Two ring magnets, one above the other, hold a pump rotor at its height by pulling on a steel disc between them. This part sets the distance between the magnets' flat yokes.

- The disc is 60 mm across and 6 mm thick, and needs 0.4 mm to each yoke when centred.
- It spins at 35,000 rpm and can shift 0.2 mm sideways and 0.25 mm lengthways. It must touch nothing.
- Four M4 screws on an 80 mm circle pass through and clamp both yokes.
- The upper yoke has four wire slots, 10 mm wide, each 30° from a screw. They reach in to a 63 mm circle and open downward. No wire may get from them to the disc.
- Wire bundles 6 mm thick run down outside, in a 110 mm bore. Leave them 8 mm and no sharp edge.
- No magnetic flux may pass from yoke to yoke here.
- Yearly number: 500.

The height follows from the disc: 6 + 2 × 0.4 = 6.8 mm. A disc that has landed has only about 0.15 mm left to the yoke, and any error in height comes out of that. Both end faces are therefore ground after turning.

The material is 304, because it is practically non-magnetic. A ring of plain steel would lead flux from one magnet to the other, past the disc.

The bore has to lie between two limits. At 62 mm it clears the disc by 1 mm, or 0.8 mm after a sideways landing. It also reaches 0.5 mm further in than the wire slots, so the ring forms their floor and shuts them off from the disc.

The outside is 90 mm, which leaves the bundles 10 mm. Its two outer edges have 1.5 mm chamfers, since the wires bend over them. Four plain 4.5 mm holes pass the screws.

CAD program (CadQuery, mm):

```python
"""Yoke spacer."""

import cadquery as cq

CLEAR = {3: 3.4, 4: 4.5, 5: 5.5, 6: 6.6, 10: 12}
MAGNET_GAP = 0.4
AXIAL_R = 45
YOKE_SCREWS = {"radius": 40, "count": 4, "startAngle": 75}  # a circle of holes
DISC_R = 30
DISC_T = 6
YOKE_GAP = DISC_T + 2 * MAGNET_GAP
WIRE_EDGE = 1.5

bore = DISC_R + 1

# it is the floor of the wire slots, and keeps the wires from the thrust disc
ring = (
    cq.Workplane("XY")
    .circle(AXIAL_R)
    .extrude(YOKE_GAP)
    .edges("%CIRCLE")
    .chamfer(WIRE_EDGE)
    .faces(">Z")
    .workplane()
    .hole(2 * bore)
    .polarArray(**YOKE_SCREWS, angle=360)
    .hole(CLEAR[4])
)

result = ring
```
